Needed: the stiff fingertip of a tendon-driven glove, for the little finger. A 0.5 mm line loops over its nose and pulls back along both sides with up to 84 N in all.

Datum: end joint at x = 0, fingertip toward +x.
- The gloved finger is 15.5 mm thick at x = -3, where the tip begins, and 14.5 mm at the joint. With a soft pad in front, it ends at x = 22.
- Two steel strips, 6 mm wide, take the thrust. They pivot on 2 mm rivets on the joint axis, and their inner faces are 17.2 mm apart.
- A cloth sleeve, 18.5 mm inside, is sewn on and ends at x = 7.
- From there a rubber cap covers the tip: 17.1 mm inside, its nose at x = 24, to be stretched slightly.
- Two studs stand on the back at x = 10.6 and 19: post 5.6 mm, inner flange 7.2 mm.
- The tip must adapt to slightly different fingers.
- 25 a year.

This is a thimble with ears, recesses and a slot, and 25 a year won't pay for a mould. PA12 is powder printed, standing on its mouth so that the bore comes out round.

The bore is 15.5 mm and the wall 1 mm. The nose is 2 mm thick, because the line's loop lies in a notch there, 1 mm wide and 1 mm deep. No knot is needed.

Ears at the joint pass the thrust to the strips, 42 N each. A rivet bears on 1.76 mm² of the 0.8 mm ear, which gives 24 MPa, about half of what the nylon stands.

On the pad side an 8 mm slot runs forward to x = 18. It lets the thimble spring to the finger and puts only soft rubber under the pad. The wall is thicker at the studs, so that their flanges sink in and don't touch the finger. A collar from x = 3 to 7, 18.5 mm across, carries stitch holes for the sleeve.

The part in build123d (millimetres):

```python
"""Small tip shell."""

import math
from collections import namedtuple
from build123d import *

CLOTH_T = 0.5
STITCH_D = 1.5
CAP_FROM, CAP_T, CAP_NOSE, TIP_FROM, TIP_WALL, TIP_END_WALL = 7, 0.8, 18, 3, 1, 2
PAD_SLOT_W, PAD_SLOT_TO, NOTCH_W, NOTCH_DEPTH = 8, 18, 1, 1
STAY_W = 6
EAR_T = 0.8
STAY_RIVET_D = 2
STAY_RIVET_FLARE = 2.8
Stud = namedtuple("Stud", "d flange_d grip collar_d")
STUDS = {"Cord stud": Stud(6, 9, CLOTH_T, 7.6), "Tip stud": Stud(5.6, 7.2, 2.7, 0)}
STUD_FLANGE_T = 0.4
STUD_PLAY = 0.2
Tip = namedtuple("Tip", "length bore studs turn")
TIPS = {"Tip shell": Tip(27, 18, (11, 19.5), 4), "Small tip shell": Tip(25, 15.5, (10.6, 19), 1), "Thumb tip shell": Tip(27, 21, (11, 19.5), 40)}


def spot(place, x=0, y=0, z=0):
    return (place * Pos(x, y, z)).position


def rod(start, end, d, end_d=None):
    plane, length = Plane(start, z_dir=Vector(end) - Vector(start)), (Vector(end) - Vector(start)).length
    return Solid.make_cone(d / 2, end_d / 2, length, plane) if end_d else Solid.make_cylinder(d / 2, length, plane)


def peg(place, d, z0, z1):
    """A cylinder along the z of a place."""
    return rod(spot(place, z=z0), spot(place, z=z1), d)


def block(x, y, z, place=Location()):
    return place * Solid.make_box(x[1] - x[0], y[1] - y[0], z[1] - z[0], Plane((x[0], y[0], z[0])))


def outline(corners, plane=Plane.XY):
    """A polygon; a corner's third number is its radius."""
    with BuildSketch() as sketch:
        with BuildLine():
            Polyline([corner[:2] for corner in corners], close=True)
        make_face()
        for x, y, radius in (corner for corner in corners if len(corner) > 2 and corner[2]):
            fillet(sketch.vertices().sort_by_distance((x, y, 0))[0], radius)
    return plane * sketch.sketch


def turned(profile):
    """A solid about z from its half section (radius, z)."""
    with BuildPart() as part:
        revolve(outline(profile, Plane.XZ), Axis.Z)
    return part.part


def tip_studs(tip):
    places, radius = [], tip.bore / 2 + TIP_WALL + CAP_T
    for x in tip.studs:
        along = (x - tip.length + CAP_NOSE) / CAP_NOSE
        height = radius * math.sqrt(1 - along ** 2)
        places.append(Pos(x, -height, 0) * Rot(Z=math.degrees(math.atan(radius ** 2 * along / CAP_NOSE / height))) * Rot(X=90))
    return places


def fingertip(tip, under, start, end_under=None):
    """The round end of a digit, so far under the cap's outside."""
    radius, shoulder = tip.bore / 2 + TIP_WALL + CAP_T - under, tip.length - CAP_NOSE
    with BuildPart() as part:
        with BuildSketch():
            with Locations((shoulder, 0)):
                Ellipse(CAP_NOSE - (end_under or under), radius)
            split(bisect_by=Plane.YZ.offset(shoulder))
            if start < shoulder:
                with Locations((start, 0)):
                    Rectangle(shoulder - start, 2 * radius, align=(Align.MIN, Align.CENTER))
            split(bisect_by=Plane.XZ, keep=Keep.BOTTOM)
        revolve(axis=Axis.X)
    return part.part


def stay_seats(tip):
    """On the outside of a thimble's ears, about its joint, z outward."""
    return [Rot(X=side) * Pos(0, 0, tip.bore / 2 + EAR_T) for side in (0, 180)]


name = "Small tip shell"

tip, stud = TIPS[name], STUDS["Tip stud"]
outside, floor, joint = fingertip(tip, CAP_T, TIP_FROM), -stud.grip - STUD_FLANGE_T, Rot(X=-tip.turn)
shank, flare, room = STAY_RIVET_D / 2, STAY_RIVET_FLARE / 2, STAY_W / 2 + 0.4
rivet_hole = turned([(0, 2), (room, 2), (room, 0), (shank, 0), (shank, flare - shank - EAR_T), (flare + 1, -EAR_T - 1), (0, -EAR_T - 1)])
with BuildPart() as part:
    add([outside, rod((TIP_FROM, 0, 0), (CAP_FROM, 0, 0), tip.bore + 2 * (TIP_WALL + CLOTH_T))])
    with BuildSketch(Plane(joint)), Locations((TIP_FROM / 2, 0)):
        SlotCenterToCenter(TIP_FROM, STAY_W)
    extrude(amount=tip.bore / 2 + EAR_T, both=True)
    with BuildPart(mode=Mode.SUBTRACT):
        add(fingertip(tip, CAP_T + TIP_WALL, -STAY_W, CAP_T + TIP_END_WALL))
        add([block((-CAP_NOSE, CAP_NOSE), (-tip.bore, tip.bore), (floor, 5), place) & block((TIP_FROM, tip.length), (-20, 0), (-20, 20))
             for place in tip_studs(tip)], mode=Mode.SUBTRACT)
    add([joint * seat * rivet_hole for seat in stay_seats(tip)], mode=Mode.SUBTRACT)
    for place in tip_studs(tip):
        add([peg(place, stud.d + STUD_PLAY, floor, 1), peg(place, stud.flange_d + STUD_PLAY, floor - 1, -stud.grip)], mode=Mode.SUBTRACT)
    with BuildSketch(Plane(joint * Plane.XZ.location)):
        SlotOverall(2 * PAD_SLOT_TO, PAD_SLOT_W)
    extrude(amount=-tip.bore, mode=Mode.SUBTRACT)
    add(block((tip.length - CAP_T - NOTCH_DEPTH, tip.length), (-NOTCH_W / 2, NOTCH_W / 2), (-tip.bore, tip.bore), joint), mode=Mode.SUBTRACT)
    add([peg(joint * Pos((TIP_FROM + CAP_FROM) / 2, 0, 0) * Rot(X=30 * k - 45), STITCH_D, 1, tip.bore) for k in range(10)], mode=Mode.SUBTRACT)

result = part.part
```
